- Divides the moving cylinder of an SF6 interrupter into a compression space below and a heating chamber above.
- Cylinder bore: 134 mm.
- It sits on the shoulder of a rod that steps from 40 to 36 mm; a sleeve above clamps it there.
- On its upper face lies a loose valve ring, 60.4 inside, 89 outside and 2 thick. The ring must lift 6 mm before it meets the sleeve's 69 mm collar.
- Gas passage upward: about 1500 mm².
- Up to 0.5 MPa from below; the arc's pressure from above may be several times that.
- Moves at over 4 m/s, so mass counts.
- 900 a year.

Everything here is round about the rod, so I turn it from 6061-T6, which is light and machines well. The disc is 133.9 mm across, close to the cylinder's bore, with a 36.1 mm hole for the rod.

Sixteen 11 mm holes on a 75 mm circle give 1520 mm². They lie between 64 and 86 mm diameter, so the valve ring covers them by at least 1.3 mm on each side, even when it lies off centre. A 60 mm hub guides the ring. It ends 8 mm above the disc, the ring's 2 mm plus its 6 mm lift, and the sleeve stands on it.

The weakest place is the row of holes, where only 60 mm of circumference remains. With 15 mm of thickness, 0.5 MPa bends it with about 35 MPa. At 2 MPa from the arc it would be 140 MPa, still well below yield.

Hard anodising protects the seat from the steel ring's blows.

CAD program (CadQuery, mm):

```python
"""Partition. Parts the puffer chamber from the heating chamber."""

import math
import cadquery as cq


def polar(radius, angle, about=(0, 0)):
    return (about[0] + radius * math.cos(math.radians(angle)), about[1] + radius * math.sin(math.radians(angle)))


def bolt_circle(diameter, count, start=0, about=(0, 0)):
    return [polar(diameter / 2, start + 360 * k / count, about) for k in range(count)]


PARTITION_H = 685
ROD_NECK = 36
CYLINDER_BORE = 134
VALVE_HUB = 60
VALVE_T = 2
VALVE_LIFT = 6
PARTITION_T = 15
VALVE_PORTS = bolt_circle(75, 16)
VALVE_PORT_D = 11
SLEEVE_H = PARTITION_H + PARTITION_T + VALVE_T + VALVE_LIFT

disc = (
    cq.Workplane("XY")
    .circle((CYLINDER_BORE - 0.1) / 2)
    .extrude(PARTITION_T)
    .edges("%CIRCLE")
    .chamfer(1)
)
hub = cq.Workplane("XY").circle(VALVE_HUB / 2).extrude(SLEEVE_H - PARTITION_H)

result = (
    disc.union(hub)
    .faces(">Z")
    .workplane(origin=(0, 0, 0))
    .hole(ROD_NECK + 0.1)
    .copyWorkplane(cq.Workplane("XY"))
    .pushPoints(VALVE_PORTS)
    .circle(VALVE_PORT_D / 2)
    .cutBlind(PARTITION_T)
)
```
